Valve, pump and manifold of a drone's fuel system hang in the open air below the tank. Design the tray that carries them.

Datum: the point midway between two level bars, in the plane of their undersides. x runs across, y to the rear.
- Bars: 16 mm in diameter, axes at x = ±137, with M4 threads facing down at y = ±85.
- The tank's lowest part hangs 9.5 mm above the plane.
- Manifold, 30 × 90 mm: centre (0, 35), two threads 18 mm apart.
- Pump, 70 × 36: centre (0, -62), threads 50 mm apart.
- Valve, 44 × 26: centre (-85, -62), threads 30 mm apart.

All unit threads are M4, along x, in the units' tops. Together they weigh 0.42 kg. Petrol, rain and vibration; keep it light. 30 a year.

The load is only 0.42 kg, so a flat sheet screwed to both bars will do. I choose 2.28 mm 5052-H32 aluminium, laser cut and left bare, since this alloy stands the weather.

At 290 × 190 mm it ends flush with the outer sides of the bars and reaches 10 mm past their threads fore and aft. It lies against the bars' undersides. The units hang below, and their screws go in from above, where button heads of about 2 mm pass under the tank with room to spare.

Two windows of 90 × 100 mm take out about 110 g. They leave a 60 mm strip down the middle for the manifold, and a solid band along the front for pump and valve side by side. The rims are 20 mm or wider.

All ten screw holes are 4.5 mm, so the small play takes up the bars' spacing. There are no bends.

The part in build123d (millimetres):

```python
"""Fuel tray. Its underside lies on z = 0; its top, at z = 2.28, lies in the plane of the bars' undersides."""

from build123d import *

G13 = 2.28
CLEAR = {3: 3.4, 4: 4.5, 5: 5.5, 6: 6.6, 8: 9}
BEARER_X = 137
FUEL_TRAY, FUEL_TRAY_SCREW, FUEL_TRAY_WINDOW, FUEL_TRAY_WINDOW_AT = (2 * BEARER_X + 16, 190), 85, (90, 100), (75, 25)
FUEL_UNITS = {"Fuel manifold": ((0, 35), (30, 90, 18), 18), "Fuel pump": ((0, -62), (70, 36, 30), 50), "Fuel valve": ((-85, -62), (44, 26, 26), 30)}  # middle, size, and how far apart the two screws are along x
UNITS = {"Starter relay box": ((-155, 100), (56, 80, 24), 40), "Video radio": ((-135, -130), (76, 50, 20), 56), "Command radio": ((135, -130), (76, 50, 20), 56)}
ALL_UNITS = {**UNITS, **FUEL_UNITS}


def four(x, y):
    return [(x, y), (-x, y), (-x, -y), (x, -y)]


def unit_screws(name):
    (x, y), _, apart = ALL_UNITS[name]
    return [(x - apart / 2, y), (x + apart / 2, y)]


with BuildPart() as tray:
    with BuildSketch():
        RectangleRounded(*FUEL_TRAY, 8)
        with Locations(*four(*FUEL_TRAY_WINDOW_AT)[:2]):
            RectangleRounded(*FUEL_TRAY_WINDOW, 10, mode=Mode.SUBTRACT)
        with Locations(*four(BEARER_X, FUEL_TRAY_SCREW), *[at for name in FUEL_UNITS for at in unit_screws(name)]):
            Circle(CLEAR[4] / 2, mode=Mode.SUBTRACT)
    extrude(amount=G13)

result = tray.part
```
